A robot's battery pack, 112 mm across, 70 mm front to rear, 38 mm high and 580 g, lies on the hull's floor and must stay put in 2 g knocks, yet come out for replacement. Foam pads 3 mm thick lie under and over it and should be squeezed to 2 mm. With the pack's centre on the floor as datum, four M4 threads wait in the floor at (±16, ±47). The pack's socket, 12 mm wide, sits on the rear face 42 mm to the left and has to stay reachable. Circuit boards hang down to 58 mm above the floor. Please design the piece that holds the pack down and stops it sliding either way; 200 a year are needed, for dry indoor use.

A 2 g knock is only about 11 N, so stiffness in the hand matters more than strength. A hat folded from 1.5 mm DC01 steel does all of it in one laser-cut piece, zinc plated.

The hat runs front to rear over the pack and is 50 mm wide, which leaves the socket free. Its inside height is 42 mm: the pack's 38 and two pads at 2 mm each, so screwing the feet down sets the squeeze without any feel. At 43.5 mm overall it stays well under the boards. The legs stand 0.5 mm off the pack and stop it front and rear.

Sideways the hat alone would let it slide, so the same blank has a 20 mm wide ear at each end of the top, folded 16 mm down over the pack's ends, again with 0.5 mm of play. The feet are 18 mm long with 4.5 mm holes, 10 mm out from the legs, where a key reaches the screws from above.

The model, in FreeCAD:

```python
"""Battery clamp."""

import FreeCAD as App
import Part
from FreeCAD import Vector

M4_CLEAR = 4.5
WALL, WALL_R = 1.5, 1.5
PLATE_CORNER = 2
PACK_L = 112
PACK_W = 70
PACK_H = 38
PAD_SQUEEZED = 2
CLAMP_W, CLAMP_PLAY, CLAMP_FOOT, EAR_W, EAR_DROP = 50, 0.5, 18, 20, 16
CLAMP_H = PACK_H + 2 * PAD_SQUEEZED + WALL
CLAMP_Y, EAR_X = PACK_W / 2 + CLAMP_PLAY + WALL, PACK_L / 2 + CLAMP_PLAY + WALL
CLAMP_SCREW_GRID = (32, 2 * (CLAMP_Y + 10))


def folded_section(normal, points, thickness, radius):
    """The section of a folded strip, whose middle line runs through the points."""
    edges = []
    # up one side of the strip, and back down the other
    for path in (points, points[::-1]):
        directions = [(b - a).normalize() for a, b in zip(path, path[1:])]
        offsets = [normal.cross(d) * (thickness / 2) for d in directions]
        start = path[0] + offsets[0]
        for i in range(1, len(path) - 1):
            d0, d1 = directions[i - 1], directions[i]
            corner = path[i] + offsets[i - 1] + offsets[i]
            r = radius if offsets[i - 1].dot(d1) > 0 else radius + thickness
            a, b = corner - d0 * r, corner + d1 * r
            centre = a + d1 * r
            middle = centre + (corner - centre).normalize() * r
            edges.append(Part.LineSegment(start, a).toShape())
            edges.append(Part.Arc(a, middle, b).toShape())
            start = b
        end = path[-1] + offsets[-1]
        edges.append(Part.LineSegment(start, end).toShape())
        edges.append(Part.LineSegment(end, path[-1] - offsets[-1]).toShape())
    return Part.Face(Part.Wire(edges))


half = WALL / 2
leg, foot, top = CLAMP_Y - half, CLAMP_Y + CLAMP_FOOT, CLAMP_H - half

hat = (-foot, half), (-leg, half), (-leg, top), (leg, top), (leg, half), (foot, half)
hat_points = [Vector(-CLAMP_W / 2, y, z) for y, z in hat]
clamp = folded_section(Vector(1, 0, 0), hat_points, WALL, WALL_R).extrude(Vector(CLAMP_W, 0, 0))
tips = [e for e in clamp.Edges
        if abs(abs(e.CenterOfMass.y) - foot) < 0.01 and e.Length < 2 * WALL]
clamp = clamp.makeFillet(PLATE_CORNER, tips)

ears = (half - EAR_X, CLAMP_H - EAR_DROP), (half - EAR_X, top), (EAR_X - half, top), (EAR_X - half, CLAMP_H - EAR_DROP)
ear_points = [Vector(x, -EAR_W / 2, z) for x, z in ears]
ear_strip = folded_section(Vector(0, 1, 0), ear_points, WALL, WALL_R).extrude(Vector(0, EAR_W, 0))
ear_tips = [e for e in ear_strip.Edges
            if abs(e.CenterOfMass.z - (CLAMP_H - EAR_DROP)) < 0.01 and e.Length < 2 * WALL]
ear_strip = ear_strip.makeFillet(PLATE_CORNER, ear_tips)
clamp = clamp.fuse(ear_strip).removeSplitter()

for x in (-CLAMP_SCREW_GRID[0] / 2, CLAMP_SCREW_GRID[0] / 2):
    for y in (-CLAMP_SCREW_GRID[1] / 2, CLAMP_SCREW_GRID[1] / 2):
        clamp = clamp.cut(Part.makeCylinder(M4_CLEAR / 2, WALL + 2, Vector(x, y, -1)))

result = clamp
Part.show(result)
```
